We need the piece that joins a therapy machine's lifting column to its floor frame. Datum: column axis, top of frame. Below it two steel tubes run along x, centre lines at y ±60, each 40 mm wide. The floor sheet around it has an opening 166 mm square. On top stands the column's flange, 148 × 136, with M8 screws from above at (±62,±32) that reach 8 mm below it. Inside the column stand two more things. A lift actuator's bracket sits at (−19,0), with a round-ended tongue 28 × 12 and 7 deep, long way on x, and M5 screws from below at y ±16 from its middle. A cable rod at (21,0) takes an M6 screw from below. Loads: 135 N m pitching the column forwards, and 1,500 N vertically if the actuator stalls. 200 a year.

A flat plate across both tubes does the job: S235, 150 mm square and 8 thick, laser cut and welded down. It covers 35 of each tube's 40 mm, which leaves a 5 mm ledge for the weld.

Eight millimetres gives the M8 screws a full diameter of thread and takes the 7 mm tongue. The pitching moment puts 135 / 0.124 = 1,090 N on one pair of screws. A stalled actuator bends the plate over the 80 mm between the tubes: 1,500 × 80 / 4 = 30 N m. At the slot, where about 115 mm of width is left, that is 24 MPa.

The slot is 28.3 × 12.3, so the tongue drops in and lines up the bracket's threads with the plate's 5.5 mm screw holes. The round holes are drilled, and the M8 ones tapped, after welding, so that heat can't move them or spoil the threads.

CAD program (build123d, mm):

```python
"""Foot plate."""

from build123d import *

FOOT_PLATE, FOOT_PLATE_T = 150, 8
COLUMN_BOLTS = [(x, y) for x in (-62, 62) for y in (-32, 32)]
COIL_X = 21
ACTUATOR_X = -19
CLEVIS_SCREWS = 32
PILOT_L = 28
PILOT_W = 12
PILOT_PLAY = 0.3
CLEVIS_HOLES = [(ACTUATOR_X, side * CLEVIS_SCREWS / 2) for side in (-1, 1)]
CLEARANCE = {2: 2.4, 3: 3.4, 4: 4.5, 5: 5.5, 6: 6.6, 8: 9}


def pilot_slot():
    """Takes a clevis's tongue."""
    with BuildSketch() as slot:
        with Locations((ACTUATOR_X, 0)):
            SlotOverall(PILOT_L + PILOT_PLAY, PILOT_W + PILOT_PLAY)
    return slot.sketch


def foot_plate_blank():
    with BuildSketch() as blank:
        RectangleRounded(FOOT_PLATE, FOOT_PLATE, 6)
        add(pilot_slot(), mode=Mode.SUBTRACT)
    return blank.sketch


with BuildPart() as plate:
    extrude(foot_plate_blank(), FOOT_PLATE_T)
    with Locations(*COLUMN_BOLTS):
        Hole(4)  # M8
    with Locations(*CLEVIS_HOLES):
        Hole(CLEARANCE[5] / 2)
    with Locations((COIL_X, 0)):
        Hole(CLEARANCE[6] / 2)

result = plate.part
```
